Housing for the camera of a drone's gimbal, used outdoors. Datum: the camera's middle, x along the view, y along the tilt axis.

The module is a board 21 × 21 × 4 mm with a 14 mm lens in front, 24 mm long in all, and is glued into the housing. It goes in from the −y side, where a separate lid, held by two 2.2 mm tapping screws, closes the housing from y = −13.6 outward; its lip reaches in to y = −12.2.

On the +y side the tilt motor's turning half, 16 mm across, reaches from y = 15 to 19.4. Two M1.6 screws from inside hold it, 11 mm apart on a 45° line rising to the rear; they grip 2.2 mm. The camera's lead, 1 mm thick, comes in through the motor's hollow shaft, which has a 3.5 mm bore. The fixed bracket's face is at y = 20. A cross-bar lies 26 mm behind the tilt axis, and the housing must swing past it. The view must stay clear over 140°. 100 a year.

Swinging past the bar limits the section. A 27 mm square with 2.5 mm corners sweeps an 18 mm radius, 8 mm short of the bar. With 1.4 mm walls all round it would leave 24.2 mm inside for the 24 mm module. That is too tight: powder printing strays by some 0.3 mm, and at 23.9 mm the module won't go in. So a groove thins the rear wall from inside to 1 mm, right to the open side, which gives 24.6 mm, and 24.3 mm in a tight print; glue fills the room behind the board. The groove is 21.6 mm wide for the 21 mm board, and so stops short of the rounded corners, where it would leave less than 1 mm.

The +y end is 2.2 mm thick, as the motor's screws ask. Outside it stands a 20 mm collar with a 16.6 mm bore that surrounds the motor's turning half and ends 0.6 mm short of the bracket. With 0.3 mm a side it doesn't centre the motor: the two screws do, to within 0.15 mm in their 1.9 mm holes.

The lid's screws need posts, but the module has to slide in past them. The rear corners are taken by the board, so both posts stand in the front corners, above and below the lens, with 0.3 mm to spare.

The lens looks out through a 14.6 mm hole, flared at 140° so that its edge stays out of the picture. PA12 powder printing gives this thin, one-sided box with its collar in one piece, without a mould.

The part in build123d (millimetres):

```python
"""Camera shell. Looks along x; open at the -y side."""

from build123d import *

CUT = Mode.SUBTRACT
Y = Vector(0, 1, 0)
Z = Vector(0, 0, 1)
SIDES = (1, -1)
CLEAR = {1.6: 1.9, 2: 2.4, 2.5: 2.9, 3: 3.4, 4: 4.4}  # holes for screws
COUNTERBORE = {1.6: 3.5, 2: 4.3, 2.5: 5, 3: 6.2}
TAPPING_PILOT = 1.8
TAPPING_DEPTH = 8
EDGE = 0.5
TILT_X = 221
GIMBAL_Z = 49.5
CAMERA_DOWN = 45
SERVO_H = 8
SERVO_BORE = 3.5
SERVO_PCD = 11
SERVO_SEAT = 2.2
CUP_D = 20
CUP_BORE = 16.6
CUP_GAP = 0.6
YOKE_IN = 20
CAMERA_W, CAMERA_SIDE, CAMERA_ROUND, CAMERA_WALL, LENS_D = 30, 27, 2.5, 1.4, 14
CAMERA_SCREW, CAMERA_POST = 9.7, 7.3  # the lid's screws
CAMERA_REAR, CAMERA_GROOVE = 1, 21.6  # rear wall behind the module's board, and width of the groove that the board slides in


def block(xs, ys, zs, mode=Mode.ADD):
    """A box between two values on each axis."""
    with Locations((sum(xs) / 2, sum(ys) / 2, sum(zs) / 2)):
        return Box(abs(xs[1] - xs[0]), abs(ys[1] - ys[0]), abs(zs[1] - zs[0]), mode=mode)


def round_bar(starts, way, d, length, mode=Mode.ADD):
    """Round bosses or holes, from each start along a direction."""
    with Locations(*[Plane(start, z_dir=way).location for start in starts]):
        return Cylinder(d / 2, length, align=(Align.CENTER, Align.CENTER, Align.MIN), mode=mode)


def bore(starts, way, d, length):
    return round_bar(starts, way, d, length, CUT)


def spot(place, x, y, z):
    """A point of a placed frame."""
    return (place * Pos(x, y, z)).position


def way(place, x, y, z):
    """A direction of a placed frame."""
    return (spot(place, x, y, z) - place.position).normalized()


def facing(point, direction, x_dir=None):
    """The place of a part whose z axis has that direction."""
    return Plane(point, x_dir=x_dir, z_dir=direction).location


def side_plane(y):
    """Sketches in x and z, extruded toward -y."""
    return Plane.XZ.offset(-y)


TILT_MOTOR = facing((TILT_X, CAMERA_W / 2 + SERVO_H, GIMBAL_Z), -Y, Z)
CAMERA = Pos(TILT_X, 0, GIMBAL_Z) * Rot(0, CAMERA_DOWN, 0)


def servo_screws(motor, end):
    """Places of the two screws in a gimbal motor's stator (end 0) or rotor (end 1)."""
    z = SERVO_H + SERVO_SEAT if end else -SERVO_SEAT
    return [motor * facing((s * SERVO_PCD / 2, 0, z), Z if end else -Z) for s in SIDES]


def servo_seat(motor, end, depth):
    """Screw holes, counterbores and the cable's hole in the piece that one end of a gimbal motor is screwed to."""
    screws = servo_screws(motor, end)
    out = way(screws[0], 0, 0, 1)
    bore([s.position for s in screws], -out, CLEAR[1.6], SERVO_SEAT)
    bore([s.position for s in screws], out, COUNTERBORE[1.6], depth)
    bore([spot(motor, 0, 0, end * SERVO_H)], out, SERVO_BORE, SERVO_SEAT + depth)


def camera_section(y, depth, inset=0, mode=Mode.ADD):
    with BuildSketch(side_plane(y), mode=Mode.PRIVATE) as outline:
        RectangleRounded(CAMERA_SIDE - 2 * inset, CAMERA_SIDE - 2 * inset, max(CAMERA_ROUND - inset, 0.5))
    return extrude(outline.sketch, amount=depth, mode=mode)


def camera_screws(y):
    return [(CAMERA_SCREW, y, s * CAMERA_SCREW) for s in SIDES]


half = CAMERA_W / 2
with BuildPart() as shell:
    camera_section(half, CAMERA_W - CAMERA_WALL)
    fillet(shell.edges().group_by(Axis.Y)[-1], CAMERA_ROUND - EDGE)
    round_bar([(0, half - 1, 0)], Y, CUP_D, YOKE_IN - CUP_GAP - half + 1)
    camera_section(half - SERVO_SEAT, CAMERA_W, CAMERA_WALL, CUT)
    block((CAMERA_REAR - CAMERA_SIDE / 2, 0), (-half, half - SERVO_SEAT), (-CAMERA_GROOVE / 2, CAMERA_GROOVE / 2), CUT)
    posts, inside = 2 * CAMERA_WALL - half, CAMERA_SIDE / 2 - CAMERA_WALL
    for side in SIDES:
        block((CAMERA_POST, inside), (posts, posts + TAPPING_DEPTH + 1), (side * CAMERA_POST, side * inside))
    bore(camera_screws(posts), Y, TAPPING_PILOT, TAPPING_DEPTH)
    bore([(0, half, 0)], Y, CUP_BORE, SERVO_H)
    servo_seat(CAMERA.inverse() * TILT_MOTOR, 1, 2)
    with Locations(Plane.YZ.offset(CAMERA_SIDE / 2)):
        CounterSinkHole(LENS_D / 2 + 0.3, LENS_D / 2 + 2.2, depth=CAMERA_WALL + 1, counter_sink_angle=140)

result = shell.part
```
